- Seals the lid of a robot vacuum's dust bin, so that the fan draws air through the roller and not past the lid.
- Datum: outline of the bin's outside, 174 × 88 mm, corners 5 mm.
- Bin rim: flat from 2.2 mm inside that outline to 1.4 mm outside it.
- Lid: flat face from 2.8 mm inside to 1.4 mm outside, 1 mm above the rim when shut. At the catch, in the middle of the front long side, a window 12.7 mm wide cuts this face back to the outline.
- The part stays on the lid when it opens.
- A single snap catch with 0.8 mm of grip holds the lid, so the seal must push gently.
- Suction up to 2,200 Pa; fine dust; now and then a rinse.
- 500,000 a year.

A soft seal for an uneven 1 mm gap is best made of closed-cell foam. Rubber of the same section would push much harder against the small catch. The skin on the foam keeps fine dust out and lets it be rinsed.

The foam is 1.5 mm thick and is squeezed to 1 mm, by a third of its height. That takes up some warp in both mouldings.

The ring is 3.1 mm wide. It runs from the inner edge of the lid's flat face, 2.8 mm inside the bin's outline, to 0.3 mm outside it. So it covers the whole top of the bin's wall and its outer edge stays hidden under the lid's flange, except in the catch's window, where the outer 0.3 mm lies bare. The other 2.8 mm still lies on the lid there, so the ring seals all the way round.

It is cut from self-adhesive sheet on a steel-rule die and stuck to the lid, in one closed ring without a joint that could leak.

CAD program (FreeCAD, mm):

```python
"""Bin gasket, as it hangs under the lid: z = 0 is the lid's flat face. The middle of the bin's outline lies at x = 0, y = 18, and the front is -y."""

import FreeCAD as App
import Part
from FreeCAD import Vector

BIN = (-87, 87, -26, 62)
GASKET_T = 1.5


def block(x0, x1, y0, y1, corner, grow, z0, z1):
    """A rounded rectangle, grown all round, from z0 up to z1."""
    box = Part.makeBox(x1 - x0 + 2 * grow, y1 - y0 + 2 * grow, z1 - z0, Vector(x0 - grow, y0 - grow, z0))
    uprights = [e for e in box.Edges if e.BoundBox.ZLength > (z1 - z0) / 2]
    return box.makeFillet(corner + grow, uprights)


gasket = block(*BIN, 5, 0.3, -GASKET_T, 0)
gasket = gasket.cut(block(*BIN, 5, -2.8, -GASKET_T, 0))

result = gasket
Part.show(result)
```
